Water and dirt enter a pool robot's filter basket upward through a slot in its floor. When the pump stops or the robot is lifted out, the dirt must stay in.
- Slot: 205 x 21 mm, with a flat lip about 3 mm wide round it.
- Three holes for 2.9 mm screws lie along one long side, at -75, 0 and 75 mm, 7 mm from the slot's near edge.
- The basket's walls stand 6 mm behind the screw line and 33 mm in front of it, and 114 mm to each side of the middle.
- It opens upward in a stream of 0.7 m/s.
- Lifted out full, the robot holds up to 220 mm of water above the slot.
- Chlorinated water with sand and leaves; 40,000 a year.

The difficult case is the lift, not the flow. 220 mm of water is 2.2 kPa, and the flap has to bridge a 21 mm slot without being pushed through it.

I use 2 mm silicone of 50 Shore A. Screws 75 mm apart don't clamp the edge between them, so I count the flap as resting freely on the lip at both sides: it sags by 5·p·L⁴/(384·E·I), about 4 mm with a modulus of 2 MPa. That draws its far edge in by about 2 mm, of the 3 mm by which it covers the lip, so it holds with about 1 mm to spare. At 1.5 mm thickness it would sag more than twice as far and could slip off a lip of 3 mm.

The strip is 211 x 35.8 mm. That covers the lip on the far side and at both ends, and stays over 2 mm clear of the far wall, so it swings up freely. Its corners have a 4 mm radius.

A flat strip with three 3.3 mm holes is cut from sheet with a simple die, and the bend beside the screws is the hinge.

The model, in CadQuery:

```python
"""Intake flap. Its underside, at z = 0, lies on the slot's lip; the slot's middle is at x = 0, y = -109, and the screws lie on its -y side."""

import cadquery as cq

SMALL_CLEAR = 3.3
INTAKE_Y = -109
INTAKE_L = 204
INTAKE_W = 20
FLAP_SCREW_X = 75
FLAP_SCREW_Y = -126.3
FLAP_R = 4
INTAKE_FLAP_T = 2  # silicone of 50 Shore A; it bridges the slot under the water inside when the robot is lifted
FLAP_SCREWS = [(x, FLAP_SCREW_Y) for x in (-FLAP_SCREW_X, 0, FLAP_SCREW_X)]

flap = (
    cq.Workplane("XY")
    .center(0, (FLAP_SCREW_Y - 5 + INTAKE_Y + INTAKE_W / 2 + 3.5) / 2)
    .rect(INTAKE_L + 7, INTAKE_Y + INTAKE_W / 2 + 3.5 - FLAP_SCREW_Y + 5)
    .extrude(INTAKE_FLAP_T)
    .edges("|Z")
    .fillet(FLAP_R)
)
screw_holes = cq.Workplane("XY").pushPoints(FLAP_SCREWS).circle(SMALL_CLEAR / 2).extrude(INTAKE_FLAP_T)

result = flap.cut(screw_holes)
```
